This flat member ties a drone's six arm roots together and carries its electronics. Datum: hull centre, nose toward -y.

M3 screws:
- arm roots (±103, ±19), (±50, ±124.7), (±83, ±105.7), each root pulling outward with 231 N
- spacers (±74, ±30), (±32, ±100)
- battery brackets: x ±51, y ±5, ±59, ±69
- power board (±28, 50), (±28, 86)
- connector panels (±32, -123), (±26, 123)

Wire grommets: 32 mm holes at (±80, 0), (±55, ±95.3); 20 mm at (0, 36), (-33.8, -19.5), (10, 101).

Fuse pairs, 16 mm square, are pulled from above at radius 36, bearings 30, 150 and 270°. A 52 × 14 connector passes at (0, -123); its leads bend toward the centre.

On top: pads (±13, ±20); radios 56 × 45 at (0, -74), 44 × 22 at (0, 125), 22 × 36 at (-84, -62).

Room: oval, 256 × 412. 40 yearly.

The arms load this piece in its own plane, so a flat sheet is enough. I use 1.5 mm aluminium 7075-T6, laser-cut and anodised. Each root has two screws, so one presses its hole with 115 / (3 × 1.5) = 26 MPa.

The outline is a twelve-sided plate of 220 × 274 mm, with corners rounded to 10 mm, which reaches all the arm roots and stays inside the oval. All M3 holes are 3.4 mm.

Windows between the fixings take out weight. The quarter at (-84, -62) stays closed, because a radio lies there.

Three openings of 22 × 24 mm leave room round the fuses to grip them. The connector passes a 54 × 18 mm window. A bay 38 mm wide opens that window 9 mm further toward the centre, where the heavy leads bend, so that they don't chafe on the sheet's edge.

With so much cut out the frame is too limp to tumble, so its edges are brushed by hand.

The model, in CadQuery:

```python
"""Floor frame."""

from math import cos, radians, sin
import cadquery as cq

BEARINGS = (300, 0, 60, 120, 180, 240)
M3_CLEAR = 3.4
SIDE_ROOT = 100
SLANT_ROOT = 130
BLOCK_T = 6
BLOCK_SCREWS = 38
LEAD_GROMMET = (20, 16, 24, 2, 1.5)
PHASE_GROMMET = (32, 25, 37, 2, 1.5)
BELLY_SCREWS = ((74, 30), (32, 100))
FUSE_BEARINGS = (270, 30, 150)
FUSE_R = 36
THROTTLE_BEARING = 210
MODULE_Y = 68
MODULE_SCREWS = (28, 18)
FRAME_T = 1.5
FRAME_CORNERS = ((110, 30), (94, 108), (45, 137))
FRAME_ROUND = 10
PHASE_RISE = 20
FRAME_WINDOWS = ((79, 57, 26, 34), (79, -57, 26, 34), (-79, 57, 26, 34), (51, 40, 18, 18), (-51, 40, 18, 18), (42, -31, 28, 26), (0, 70, 40, 32), (0, 0, 26, 24), (0, -74, 36, 28))
FUSE_WINDOW, INLET_WINDOW = (22, 24), (54, 18)
LEAD_BAY = (0, -115, 38, 20)  # it opens the inlet's window where the main leads bend toward their lugs, so that they can't chafe on the frame
BRANCH_AT, THROTTLE_R, TAIL_AT = (0, 36), 39, (10, 101)  # where thin leads pass the frame
BRACKET_X = 51
BRACKET_YS = (-64, 0, 64)
BRACKET_PITCH = 10
INLET_Y = -123
PANEL_SCREWS = 64
SERVICE_SCREWS = 52
SERVICE_Y = -INLET_Y


def quarters(x, y):
    return [(x, y), (-x, y), (-x, -y), (x, -y)]


def turned(x, y, angle):
    a = radians(angle)
    return x * cos(a) - y * sin(a), x * sin(a) + y * cos(a)


def stub_root(bearing):
    return SLANT_ROOT if bearing % 180 else SIDE_ROOT


BELLY_HOLES = [p for at in BELLY_SCREWS for p in quarters(*at)]
BLOCK_HOLES = [turned(stub_root(a) + BLOCK_T / 2, s * BLOCK_SCREWS / 2, a) for a in BEARINGS for s in (-1, 1)]
TRAY_HOLES = [(s * BRACKET_X, y) for s in (1, -1) for y in BRACKET_YS]
BRACKET_HOLES = [(x, y + s * BRACKET_PITCH / 2) for x, y in TRAY_HOLES for s in (-1, 1)]
THROTTLE_AT = turned(THROTTLE_R, 0, THROTTLE_BEARING)
LEAD_HOLES = [BRANCH_AT, THROTTLE_AT, TAIL_AT]
PHASE_HOLES = [turned(stub_root(a) - PHASE_RISE, 0, a) for a in BEARINGS]
MODULE_HOLES = [(x, MODULE_Y + y) for x, y in quarters(*MODULE_SCREWS)]
PANEL_HOLES = [(s * pitch / 2, y) for pitch, y in ((PANEL_SCREWS, INLET_Y), (SERVICE_SCREWS, SERVICE_Y)) for s in (-1, 1)]


def all_round(corners):
    """The corners of one quarter, anticlockwise, and their mirror images, in turn."""
    half = [*corners, *[(-x, y) for x, y in corners[::-1]]]
    return half + [(-x, -y) for x, y in half]


def window(wide, long):
    return cq.Workplane("XY").rect(wide, long).extrude(FRAME_T).edges("|Z").fillet(4)


frame = cq.Workplane("XY").polyline(all_round(FRAME_CORNERS)).close().extrude(FRAME_T).edges("|Z").fillet(FRAME_ROUND)
for x, y, wide, long in (*FRAME_WINDOWS, (0, INLET_Y, *INLET_WINDOW), LEAD_BAY):
    frame = frame.cut(window(wide, long).translate((x, y, 0)))
for a in FUSE_BEARINGS:  # the fuses stand up through these
    frame = frame.cut(window(*FUSE_WINDOW).translate((FUSE_R, 0, 0)).rotate((0, 0, 0), (0, 0, 1), a))
for d, places in ((M3_CLEAR, BELLY_HOLES + BLOCK_HOLES + BRACKET_HOLES + MODULE_HOLES + PANEL_HOLES), (LEAD_GROMMET[0], LEAD_HOLES), (PHASE_GROMMET[0], PHASE_HOLES)):
    frame = frame.cut(cq.Workplane("XY").pushPoints(places).circle(d / 2).extrude(FRAME_T))

result = frame
```
